A survey drone carries its camera on four rubber buffers, and two of these parts tie the buffers to the airframe. From the middle of one part, two buffers of 15 mm diameter stand on it at 40 mm either way, each with an M4 stud 10 mm long that takes a nut below. Two M4 screws at 58 mm either way hold the part up against a flat deck. The two parts lie parallel, 114 mm apart. With camera and buffers attached, both must pass together through a belly opening of 140 x 132 mm with 12 mm corner radii. A 5 kg payload at 3 g pulls down with 75 N on each part. The yearly need is 120.

Four holes in a line and a flat face on both sides: this is a strip of 6061-T6, cut by laser, tumbled and anodised.

Each buffer brings 37.5 N, 18 mm inside its screw, so the strip sees 675 N mm between the buffers. At a 4.5 mm hole, 10.5 mm of the 15 mm width remains. With 3 mm of thickness that is 15.8 mm³ and 43 MPa, well under the 240 or so at which this alloy yields. The stud's 10 mm leaves 7 mm below the strip for a locking nut.

The width equals the buffer's diameter, so its whole foot is supported. The ends are full half-circles about the outer holes, for an overall length of 131 mm. Square ends of that length would foul the rounded corners of the belly opening; the round ones pass with about 1.5 mm to spare.

CAD program (OpenSCAD, mm):

```openscad
// Payload rail. Two buffers stand on it. With the plate and the camera, both rails come out through the belly as one unit.

$fn = 96;

BUFFER_GRID = [80, 114];
BUFFER_D = 15;
RAIL_T = 3;
RAIL_SCREW_PITCH = 116;

function about(size, middle = 0) = [middle - size / 2, middle + size / 2];

linear_extrude(RAIL_T)
    difference() {
        hull()
            for (x = about(RAIL_SCREW_PITCH))
                translate([x, 0]) circle(d = BUFFER_D);
        for (pitch = [RAIL_SCREW_PITCH, BUFFER_GRID[0]], x = about(pitch))
            translate([x, 0]) circle(2.25);
    }
```
